- Carries a spool of solder wire in front of a plate and, with a spring, brakes it so that the wire doesn't run loose.
- Datum: the plate's front face. The plate is 6 thick with an M6 thread; an M6 nut 5.2 high fits behind it.
- Spool: bore 14, width 28, diameter 66, 280 g full. Its middle must stand 20 in front of the plate.
- In front of the spool, in this order: a washer of 1.6, a spring 37 long as fitted with a bore of 7.6, another washer of 1.6, and an M6 lock nut 7 high. The nut must be able to tighten the spring further.
- The washers are large ones, 18 across with holes of 6.4.
- The spool is changed by hand, and the whole head moves at 500 mm/s.
- Number needed: 400 a year.

Everything here but the collar's two flats is round and in line, so it is one turned piece. C45 steel is stiff and takes clean threads; nickel keeps it from rusting.

A collar 19 across and 6 thick seats on the plate and sets the spool's middle at 20. The M6 stub behind it is 12.5 long, enough for plate and nut. An undercut of 4.6 lets the collar seat fully. The spool's weight bends that neck with 2.75 N × 20 mm / 9.6 mm³ = 6 MPa.

The collar has two milled flats, 17 apart, by which a spanner holds the spindle. With a plain round collar, the nut behind the plate couldn't be tightened firmly against it, and undoing the lock nut to change the spool could unscrew the stub. The flats need a thin spanner, at most 5 thick: with the spool on, only the collar's 6 mm is free in front of the plate, and an ordinary 17 spanner is thicker.

The barrel is 13.7, which gives the spool 0.3 of play. It stops 1 mm short of the spool's front, so the washer presses on the spool and not on the spindle. Without that gap there would be no brake.

From there a 6 mm stem carries the spring to the end at 84. Washers and spring end at 74.2. The thread starts at 66, so the nut can tighten by 8 mm.

CAD program (build123d, mm):

```python
"""Spool spindle."""

from build123d import *

FEEDER_T = 6
SPOOL_W = 28
SPOOL_BORE = 14
SPINDLE_COLLAR = 6
SPINDLE_L = 84
COLLAR_FLATS = 17  # across the collar, for a thin spanner


def profile(*points):
    """The half section (radius, z) of a round piece."""
    with BuildSketch(Plane.XZ) as section:
        Polygon(*points, align=None)
    return section.sketch


SPINDLE_STUB = FEEDER_T + 6.5

barrel, end = SPOOL_BORE / 2 - 0.15, SPINDLE_COLLAR + SPOOL_W - 1
with BuildPart() as spindle:
    revolve(profile((0, -SPINDLE_STUB), (2.4, -SPINDLE_STUB), (3, 0.6 - SPINDLE_STUB), (3, -1.6), (2.3, -1.6), (2.3, 0), (9.5, 0), (9.5, SPINDLE_COLLAR), (barrel, SPINDLE_COLLAR), (barrel, end - 1), (barrel - 1, end),
                    (3, end), (3, SPINDLE_L - 0.6), (2.4, SPINDLE_L), (0, SPINDLE_L)), Axis.Z)
    with Locations(*[(side * (COLLAR_FLATS / 2 + 5), 0, SPINDLE_COLLAR / 2) for side in (-1, 1)]):
        Box(10, 20, SPINDLE_COLLAR + 2, mode=Mode.SUBTRACT)  # the flats hold the spindle while its nuts are turned

result = spindle.part
```
